When a robot arm's base overruns its range, this pin on the turning turret must strike a fixed lug. It is held in a hole parallel to the base axis at 51 mm radius; measured from the underside of the turret's deck, inside its skirt, the hole is reamed to 7.98 mm up to 39 mm, but its first 9 mm are opened to 13 mm, while below the underside the lug's top lies at 2 mm and fixed bolt heads begin at 9 mm. A rubber sleeve 8 mm long covers the exposed end. The pin must bear the drive's peak torque of 157 N m from either side, yet give way before about 5.6 kN, where the gear would suffer, and take 25 J in a crash; two a year are needed, plus spares.

This pin is also a fuse, so its strength needs an upper limit as well as a lower one.

It stands out 8 mm, which gives 6 mm of overlap with the lug and 1 mm over the bolt heads. From the middle of the overlap to the tight hole is 14 mm. Peak torque gives 157/0.051 = 3.1 kN, so the bending stress in an 8 mm pin is 3,080 × 14/50.3 = 857 MPa. I choose 42CrMo4 tempered to 34 HRC, which yields near 900 MPa. It bends fully at 900 × 8³/6/14 = 5.5 kN. Both margins are thin, so a sample should be tested. Against the lug's flat sides as drawn, though, the fuse misses its limit: as the pin leans, the load moves up to the lug's top edge, 11 mm from the tight hole, and the force climbs to 900 × 8³/6/11 = 7.0 kN, 25% too much. Before the pin is made, each side of the lug must be cut to a ridge 5 mm below the deck's underside, rounded to 1 mm and flush with the side as drawn, so that the arm keeps its range. From there it falls back 1.2 mm over the 3 mm above and 1 mm over the 3 mm below, then widens to the full 6 mm again at the foot, where the lug is bent most. That keeps the lever near 14 mm. The 13 mm room misses its need too. At 5.5 kN × 14 mm = 77 N m, 25 J takes a lean of 0.33 rad, but at 0.26 rad, after 20 J, the pin meets the room's rim; the lever is then 5 mm and the force climbs to 900 × 8³/6/5 = 15 kN. The room must be milled 18 mm long in the direction of the blow, still 13 mm wide: at 0.33 rad the back of the sleeve reaches 8.9 mm from the hole's axis, and the rim is then at 9 mm. A harder pin would pass the crash on to the gear.

The length is 42 mm, with 25 mm gripped. It is turned with stock, tempered, then ground to js6 for the press fit, with 0.5 mm chamfers to start it.

The part in build123d (millimetres):

```python
"""Base stop pin. Tempered tough. It bears the peak torque; in a crash it bends fully at 5.5 kN, takes 25 J and is renewed,
provided that the lug has its ridges and the room is 18 mm long.
z = 0 is its lower, exposed end, 8 mm below the underside of the turret's deck"""

import math
from build123d import *

EDGE = 0.5
COUNTERBORE = {2.5: 5, 3: 6.5, 4: 8, 6: 11}
SUNK_HEAD = 2.24  # ISO 10642, times the thread
POINT = 140  # carbide drills
STOP_PIN_D = 8
BASE_PIN_L = 42


def chamfered(profile):
    """(radius, z) corners of a turned profile that is given as (diameter, z) or (diameter, z, chamfer)."""
    corners, out = [Vector(p[0] / 2, p[1]) for p in profile], []
    for k, p in enumerate(profile):
        here, beside = corners[k], (corners[k - 1], corners[(k + 1) % len(corners)])
        out += [here + (q - here).normalized() * p[2] for q in beside] if len(p) > 2 else [here]
    return [(round(q.X, 4), round(q.Y, 4)) for q in out]


def half_section(profile):
    with BuildSketch(Plane.XZ) as sketch:
        Polygon(*chamfered(profile), align=None)
    return sketch.sketch


def hole_tool(h):
    """The room that one hole of a pattern takes."""
    d = h.finished_d
    mouth = {"counterbore": lambda: [(COUNTERBORE[h.size], 0), (COUNTERBORE[h.size], -h.sink), (d, -h.sink)],
             "countersink": lambda: [(SUNK_HEAD * h.size, 0), (d, -(SUNK_HEAD * h.size - d) / 2)]}.get(h.kind, lambda: [(d, 0)])()
    cone = h.drill_d / 2 / math.tan(math.radians(POINT / 2))
    floor = [(h.drill_d, -h.depth), (h.drill_d, -h.drill_depth), (0, -h.drill_depth - cone)] if h.blind else [(0, -h.depth)]
    with BuildPart() as tool:
        revolve(half_section(list(dict.fromkeys([(0, 0), *mouth, (d, -h.depth), *floor]))), Axis.Z)
    return tool.part


def drill(*patterns):
    for h in patterns:
        tool = hole_tool(h)
        with Locations(*h.places):
            add(tool, mode=Mode.SUBTRACT)


def turned(profile, *patterns):
    """A piece that is one revolved profile with its holes."""
    with BuildPart() as part:
        revolve(half_section(profile), Axis.Z)
        drill(*patterns)
    return part.part


def base_pin_profile(stock=0):
    d = STOP_PIN_D + 2 * stock
    return [(0, 0), (d, 0, EDGE + stock), (d, BASE_PIN_L, EDGE + stock), (0, BASE_PIN_L)]


result = turned(base_pin_profile())
```
